- Spreads a motor's clamping over the end of a quadcopter arm; one lies on top, under the motor, and one below.
- The arm is a 25 mm square tube. The motor's flat foot is 40 mm across.
- From the motor's axis: four M3 screws on a 25 mm circle, square to the arm.
- The foot has an open bearing bore, 15.6 mm at its mouth, with a circlip inside. It must stay clear and drain.
- Guards beside the tube leave a gap 35 mm long and 2.8 mm high for the seat's overhang.
- 55 N of thrust pulls upward, besides the screws' clamping.
- Outdoor use. Make 2,400 a year.

The motor's foot is wider than the tube, so a plain disc bridges the two: 40 mm across, to support the whole foot. Where it overhangs the tube it is at most 31 mm long, which fits the guards' 35 mm gap.

I cut it by laser from 2.5 mm 6061-T6, which leaves 0.3 mm between seat and guards. The screws lie 8.8 mm to each side of the arm's axis, close to the tube's side walls, so the disc hardly bends between screw and wall. Thrust adds only about 14 N a screw.

A 16 mm hole in the middle clears the bearing's mouth and the circlip and lets water out. The disc is the same either way up, so one piece serves above and below. Tumbling removes burrs that would tilt the motor, and anodising follows.

CAD program (build123d, mm):

```python
"""Motor seat."""

import math
from build123d import *

CORNERS = [(1, -1), (1, 1), (-1, 1), (-1, -1)]
SHEET = 2.5
M3_CLEAR = 3.2
MOTOR_PCD = 25  # four M3 on a 25 circle
SEAT_D = 40
SEAT_HOLE = 16  # through both seats and the tube: it clears the motor's circlip and lets water out


def square(size, x=0, y=0):
    return [(x + sx * size / 2, y + sy * size / 2) for sx, sy in CORNERS]


MOTOR_HOLES = square(MOTOR_PCD / math.sqrt(2))

with BuildPart() as seat:
    with BuildSketch():
        Circle(SEAT_D / 2)
        Circle(SEAT_HOLE / 2, mode=Mode.SUBTRACT)
        with Locations(*MOTOR_HOLES):
            Circle(M3_CLEAR / 2, mode=Mode.SUBTRACT)
    extrude(amount=SHEET)

result = seat.part
```
